Each wheel axle of this rover runs in a round cartridge, and your part is its seat on the hull's 6 mm aluminium side wall. It sits permanently on the outside of that wall.

From the seat face inward, the cartridge has a spigot of 75.96 mm diameter and 22 mm length, with an O-ring 5 to 7.7 mm in. The spigot's end must not stand proud of the wall's inner face, because chains run there. Outward lies a 114 mm flange, 10 mm thick. It is clamped by four M8 × 22 screws on 1.6 mm washers, through four 45° slots on a 96 mm circle. The cartridge must clamp at any angle, since turning it tensions the chains.

Worst loads are 6.5 kN radially, with 285 N m of tilt from the chains and 210 N m at right angles from the wheel. No water may pass. Quantity: 300 a year.

With the 6 mm wall behind it, a 22 mm spigot needs a seat at least 16 mm thick, so I use 16 mm 6061 plate. The ring is laser-cut to 114 mm, matching the flange, and welded on all round. The 76 mm bore and the threads are then milled in the finished hull, so weld distortion doesn't reach the fit. A 1 mm lead-in lets the O-ring enter unhurt.

Four threads would leave angles at which a slot covers none. Eight, spaced 45° like the slots' length, always put one under each slot.

The two tilts combine to about 354 N m. At the worst angle one screw lies 105 mm from the flange's edge and two lie 57 mm from it, and the far one takes about 2.1 kN. The screws reach 10.4 mm into the ring.

The holes are blind: 12 mm of thread in a 14 mm drilling, with 2 mm of ring left below, so water cannot follow a screw inside. Their bottoms must be milled flat: the point of a common 118° drill is 2 mm long here, and would come out at the ring's back.

The part in FreeCAD (millimetres):

```python
"""Outer doubler. Four of its threads lie under the cartridge's slots, however that is turned.
z = 0 lies on the hull's wall, and the seat face for the cartridge is at z = 16."""

import math
import FreeCAD as App
import Part
from FreeCAD import Vector

DOUBLER_T = 16
BLIND_TAP, BLIND_DRILL = 12, 14  # the doublers' threads are blind, so that no water passes
SPIGOT_D = 76
PAD_D = 114
PAD_CIRCLE = 96
PAD_HOLES = 8


def polar(r, angle):
    return Vector(r * math.cos(math.radians(angle)), r * math.sin(math.radians(angle)), 0)


def bolt_circle(d, start=45, count=4):
    return [polar(d / 2, start + 360 * k / count) for k in range(count)]


ring = Part.makeCylinder(PAD_D / 2, DOUBLER_T)
ring = ring.cut(Part.makeCylinder(SPIGOT_D / 2, DOUBLER_T + 2, Vector(0, 0, -1)))  # H7, with a lead-in
ring = ring.cut(Part.makeCone(SPIGOT_D / 2, SPIGOT_D / 2 + 1, 1, Vector(0, 0, DOUBLER_T - 1)))

for p in bolt_circle(PAD_CIRCLE, 0, PAD_HOLES):
    top = p + Vector(0, 0, DOUBLER_T)
    ring = ring.cut(Part.makeCylinder(8 / 2, BLIND_TAP, top, Vector(0, 0, -1)))
    ring = ring.cut(Part.makeCylinder(6.8 / 2, BLIND_DRILL, top, Vector(0, 0, -1)))

result = ring
Part.show(result)
```
